An operator sets a heavy bottle tray down on a table without looking closely, and a pair of these must guide it home. Each stands in an 8 mm hole through the 6 mm table and has to be fixed from below.

The tray's floor is 6 mm thick, with a 12.2 mm opening that comes down over the locator. It should be caught from about 4 mm off centre, end within 0.1 mm each way, and lift off without jamming. Bottles stand around it, so it may rise no more than 15 mm above the table. It sits among spills and is wiped daily. Eighty are made a year.

To catch an opening of 12.2 mm from 4 mm aside, the tip must be no wider than about 4 mm: (12.2 - 4) / 2 = 4.1. So the body is a cone from 12 mm down to 4 mm, 10 mm tall in all.

Only the lowest 3 mm is a straight 12 mm land. That centres the floor with 0.1 mm of play each way, yet the tray is free after a 3 mm lift, so it can tilt in the hand without jamming.

Below, a 7.95 mm spigot fits the table's hole. It is 5.5 mm long in a 6 mm sheet, so a large washer under an M5 screw clamps the sheet and not the spigot's end. The thread runs 8 mm up from that end, through the spigot and into the thicker body.

It's turned from 303 stainless bar, spigot and thread first and then the cone, and passivated for the wet.

The model, in build123d:

```python
"""Locator."""

from build123d import *

LEAD_IN = 0.3
LOCATOR_D, LOCATOR_LAND, LOCATOR_TIP, LOCATOR_H = 12, 3, 4, 10  # two cones on the table find the tray from 4 mm aside
LOCATOR_SPIGOT = 7.95
LOCATOR_SPIGOT_L = 5.5
LOCATOR_TAP = 8
ON_Z = (Align.CENTER, Align.CENTER, Align.MIN)


def turned(*profile):
    """A round piece about z from its (radius, z) corners."""
    with BuildPart() as piece:
        with BuildSketch(Plane.XZ):
            Polygon(*profile, align=None)
        revolve(axis=Axis.Z)
    return piece.part


r, spigot = LOCATOR_D / 2, LOCATOR_SPIGOT / 2
with BuildPart() as locator:
    add(turned((0, -LOCATOR_SPIGOT_L), (spigot - LEAD_IN, -LOCATOR_SPIGOT_L), (spigot, LEAD_IN - LOCATOR_SPIGOT_L), (spigot, 0),
               (r, 0), (r, LOCATOR_LAND), (LOCATOR_TIP / 2, LOCATOR_H), (0, LOCATOR_H)))
    with Locations((0, 0, -LOCATOR_SPIGOT_L)):
        Cylinder(5 / 2, LOCATOR_TAP, align=ON_Z, mode=Mode.SUBTRACT)

result = locator.part
```
